Hospital technicians bolt their grippers to this part, at the lower end of a picking robot's turning spindle. Heights z, in mm, downward negative.

- Gripper side: a 35 square face with four M3 threads on a 28 square. At least 20 of the spindle's 8 mm end, whose tip is at z = −60, must stand free below it.
- Spindle: 11.98 in diameter from z = −8 to −34, then 8. It has one flat, 5.3 from the axis, from z = −31 to −15.
- The lower bearing's inner ring ends at z = −8 and is 15.8 outside. The outer ring must not be touched.
- The platform's underside is at z = −10, with a 21 hole. Four screw heads, 5.5 in diameter, reach down to −13 on a 22.5 radius.
- 1.5 N·m, 60 N down, 50 N sideways.
- A straight side is needed to set the spindle's zero with a square.
- Removable from below; 120 a year.

The part is a square face on a round hub, so it is turned and reamed from aluminium bar, then milled square and tapped. Aluminium keeps the moving mass low.

The reamed 12 mm bore grips the spindle over 26 mm, which keeps the face square under side load. A smaller 8.5 mm hole lets the spindle's end through. With the face at z = −39.5, 20.5 mm stands free.

A 15.5 mm nose passes through the platform's hole and meets only the bearing's inner ring. Below it the hub is 34 mm in diameter: 1 mm under the platform and 2.7 mm inside the screw heads. Two M4 set screws press on the spindle's flat.

The face plate is 4.5 mm thick and joins the hub with R3. Its milled sides serve for setting the zero.

CAD program (build123d, mm):

```python
"""Tool flange. The spindle's zero is set with a square held against a side of the flange and a straight edge of the platform above it."""

from build123d import *

SMALL_LEAD_IN = 0.25
PLATE_Z = (-6, -2)
LOWER_BEARING = (12, 24, 6)
LOWER_BEARING_Z = PLATE_Z[1] - LOWER_BEARING[2]
SET_SCREW_Z = (-19, -27)
COLLAR_D, COLLAR_TOP, COLLAR_BLEND, NOSE_D = 34, -11, 3, 15.5
TOOL_SQUARE, TOOL_Z, TOOL_HOLES, TOOL_CORNER = 35, (-39.5, -35), 28, 2
STUB_D, STUB_FROM, TIP_Z = 8, -34, -60
FLANGE_BORE = LOWER_BEARING_Z - STUB_FROM + 0.4
HIGH = (Align.CENTER, Align.CENTER, Align.MAX)


def square(size):
    return [(x * size / 2, y * size / 2) for x, y in ((1, 1), (-1, 1), (-1, -1), (1, -1))]


def half_section(*points):
    """A profile of (radius, z) corners, to be revolved about Z."""
    with BuildSketch(Plane.XZ) as profile:
        with BuildLine():
            Polyline(*points, close=True)
        make_face()
    return profile.sketch


def ring(outer, inner, z0, z1):
    return half_section((inner / 2, z0), (outer / 2, z0), (outer / 2, z1), (inner / 2, z1))


def bore(d, depth, lead_in=0):
    """A hole down from each current location."""
    Cylinder(d / 2, depth, align=HIGH, mode=Mode.SUBTRACT)
    if lead_in:
        Cone(d / 2, d / 2 + lead_in, lead_in, align=HIGH, mode=Mode.SUBTRACT)


JOURNAL = LOWER_BEARING[0] / 2


def tool_outline():
    with BuildSketch() as outline:
        RectangleRounded(TOOL_SQUARE, TOOL_SQUARE, TOOL_CORNER)
    return outline.sketch


with BuildPart() as flange:
    revolve(ring(2 * TOOL_SQUARE, 0, *TOOL_Z))
    revolve(ring(COLLAR_D, 0, TOOL_Z[1], COLLAR_TOP))
    fillet(flange.edges(Select.LAST).filter_by(GeomType.CIRCLE).sort_by(Axis.Z)[0], COLLAR_BLEND)
    extrude(tool_outline(), TOOL_Z[0], mode=Mode.INTERSECT)
    revolve(ring(NOSE_D, 0, COLLAR_TOP, LOWER_BEARING_Z))
    with Locations((0, 0, LOWER_BEARING_Z)):
        bore(2 * JOURNAL, FLANGE_BORE, SMALL_LEAD_IN)
        bore(2 * JOURNAL - 0.2, FLANGE_BORE + 0.6)
        bore(STUB_D + 0.5, -TIP_Z)
    with Locations([(x, y, COLLAR_TOP) for x, y in square(TOOL_HOLES)]):
        bore(3, COLLAR_TOP - TOOL_Z[0])
    with Locations([Plane.YZ.offset(COLLAR_D / 2) * Pos(0, z) for z in SET_SCREW_Z]):
        bore(4, COLLAR_D / 2)

result = flange.part
```
